The chuck of a spin coater is lifted off by hand after use. Under it, a part fixed to the spindle must seat it squarely and turn it. Heights from the spindle's shoulder on which this part stands.

- The spindle above the shoulder: ground seat 10.02 mm across from 1.3 to 5 mm, then a 9.97 mm nose up to 13.5 mm.
- The chuck's flat hub, 32 mm across, rests at height 5.
- Two upright 3 mm pins, opposite each other on a 21 mm circle, turn the chuck. Peak torque is 0.9 N m at up to 10,000 rpm.
- A fixed neck, 28 mm across, ends 1 mm below the shoulder and holds a shaft seal. Drips must be kept off it.
- Round the part stands a fixed ring with a 34 mm bore and side openings.
- To change the seal, the part must come off upwards with the spindle in place, and run true again when refitted.
- Solvents and photoresist; 300 a year.

This is a plain disc, 32 mm across and 5 mm thick, pressed on the spindle. A press fit has no play, so the chuck's seat stays true. Bore and both faces are ground for the same reason, after turning.

The bore is 10 mm, so the spindle's seat is 0.02 mm tight over 3.7 mm of length. That presses with 0.002 × 196,000 / 2.5 = 157 MPa and grips with 157 × 116 mm² × 0.15 = 2.7 kN, or 14 N m against the 0.9 needed. The ring stress at the bore is near 190 MPa, about the yield of annealed 304, so the disc is 17-4PH, which also stands the solvents.

Two M4 threads take that force when a puller, bearing on the spindle's nose, draws it off. They run right through, above the shaft seal, and if they stayed open, drips would fall through them onto it with the chuck off. So each is closed with an M4 x 4 stainless set screw, sunk just below the top face and held with threadlocker, which comes out only for the puller.

The pins' holes are reamed to 2.99 mm for a press fit; 0.01 mm tight presses with about 300 MPa. Holes of 2.97 mm would be too tight: 0.03 mm on a 3 mm pin presses with 0.01 × 196,000 / 2.2 = 890 MPa, and the wall of the hole yields. The rim overhangs the 28 mm neck by 2 mm all round and flings drips outward, with 1 mm of room to the fixed ring.

The model, in FreeCAD:

```python
"""Driver. Pressed on the spindle's nose. The chuck sits on its ground face, and its rim overhangs the housing's neck and throws drips out through the collar."""

import math
import FreeCAD as App
import Part
from FreeCAD import Vector


def sin(angle):
    return math.sin(math.radians(angle))


def cos(angle):
    return math.cos(math.radians(angle))


def on_circle(diameter, *angles):
    return [Vector(diameter / 2 * cos(a), diameter / 2 * sin(a), 0) for a in angles]


EDGE = 0.5
DRIVER_D = 32
DRIVER_T = 5
NOSE_BORE = 10
TIGHT = 0.01  # the pins' press fit, in reamed holes
PIN_D = 3
PIN_CIRCLE = 21
PINS = on_circle(PIN_CIRCLE, 0, 180)
PULLER_HOLES, PULLER_THREAD = on_circle(PIN_CIRCLE, 90, 270), 4

driver = Part.makeCylinder(DRIVER_D / 2, DRIVER_T)
driver = driver.makeChamfer(EDGE, [e for e in driver.Edges if e.CenterOfMass.z > DRIVER_T - 0.01])
holes = [Part.makeCylinder(NOSE_BORE / 2, DRIVER_T)]
holes += [Part.makeCylinder((PIN_D - TIGHT) / 2, DRIVER_T, p) for p in PINS]
# two screws through a bar on the spindle's nose pull it off; in use, M4 x 4 set screws close these threads
holes += [Part.makeCylinder(PULLER_THREAD / 2, DRIVER_T, p) for p in PULLER_HOLES]
driver = driver.cut(holes)

result = driver
Part.show(result)
```
